A robot cell stands on a welded floor frame, and we need its front cross member, 1,400 mm long. Heights are from the floor, sideways positions from the middle. Four struts, 60 mm wide and 28 to 148 mm high, butt against its back at ±335 and ±667 mm, 100 mm behind the frame's front face. A deck lies on top at 148 mm, with M5 screws at ±220 mm. Two floor brackets, 6 mm thick, bolt to the front at ±640 mm, each with four M8 × 20 bolts 44 mm apart at heights of 45 and 70 mm; the arm's 1,410 Nm puts 1.1 kN on one. From each end an 80 × 100 mm guide beam reaches in to 330 mm from the middle, 43 to 143 mm high. The beams must come out for transport and sit without play. Yearly need: 150.

The guide beams decide the section. A 100 × 120 × 5 mm box tube is 90 × 110 mm inside, so an 80 × 100 beam has 10 mm of play each way. Behind the front wall the set rivet nuts take up 8 mm of that, and the beam slides past them with 2 mm to spare, even with paint on both. The tips of the bracket bolts would stand 9 mm in, so each bolt needs a 1.6 mm washer under its head, which draws its tip back into the nut.

That play has to go once the beam is home. Three M8 bolts per side, at 372, 472 and 572 mm from the middle, come through the front wall and press the beam against the rear wall. They spread over 200 mm of the 370 mm that is inside, so the beam can't rock.

The beams fill the ends and the middle can't be reached, so every thread is a rivet nut: 11 mm holes for M8, 7 mm for the deck's M5. The tube is S235, sawn and drilled in a jig, then welded and coated with the frame. The ends stay open for the beams.

The part in CadQuery (millimetres):

```python
"""Front tube.

It lies along z from one end, so the frame's middle is at z = 700. x points to the front, and y up from the tube's middle line, 88 above the floor.
"""

import cadquery as cq

RIVET_NUT = {5: (7, 9), 8: (11, 13)}  # its hole, and its length when set
DECK_Z, DECK_T, FRAME_Z = 150, 2, 28
FRAME_TOP = DECK_Z - DECK_T
WING_HALF = 700
FRAME_TUBE = (60, 120, 3)
FRONT_TUBE = (100, 120, 5)
BEAM_TUBE = (80, 100, 3)
BEAM_BOLTS = (372, 472, 572)
BRACKET_BOLTS = ((-22, 22), (45, 70))
FRONT_BRACKET_Y = 640


def both(size):
    return -size, size


FRAME_MID = FRAME_Z + FRAME_TUBE[1] / 2
DECK_FRONT_Y = (-220, 220)
BEAM_Z = FRAME_TOP - FRONT_TUBE[2] - BEAM_TUBE[1] / 2

length = 2 * WING_HALF
w, h, wall = FRONT_TUBE
tube_radius = 2 * wall

bracket_nuts = [
    (z - FRAME_MID, WING_HALF + middle + y)
    for middle in both(FRONT_BRACKET_Y)
    for y in BRACKET_BOLTS[0]
    for z in BRACKET_BOLTS[1]
]
clamps = [(BEAM_Z - FRAME_MID, WING_HALF + y * s) for y in BEAM_BOLTS for s in both(1)]
deck_nuts = [(0, WING_HALF + y) for y in DECK_FRONT_Y]

bore = (
    cq.Workplane("XY")
    .rect(w - 2 * wall, h - 2 * wall)
    .extrude(length)
    .edges("|Z")
    .fillet(tube_radius - wall)
)
front_holes = (
    cq.Workplane("YZ", origin=(w / 2, 0, 0))
    .pushPoints(bracket_nuts + clamps)
    .circle(RIVET_NUT[8][0] / 2)
    .extrude(-2 * wall)
)
deck_holes = (
    cq.Workplane("XZ", origin=(0, h / 2, 0))
    .pushPoints(deck_nuts)
    .circle(RIVET_NUT[5][0] / 2)
    .extrude(2 * wall)
)

result = (
    cq.Workplane("XY")
    .rect(w, h)
    .extrude(length)
    .edges("|Z")
    .fillet(tube_radius)
    .cut(bore)
    .cut(front_holes)
    .cut(deck_holes)
)
```
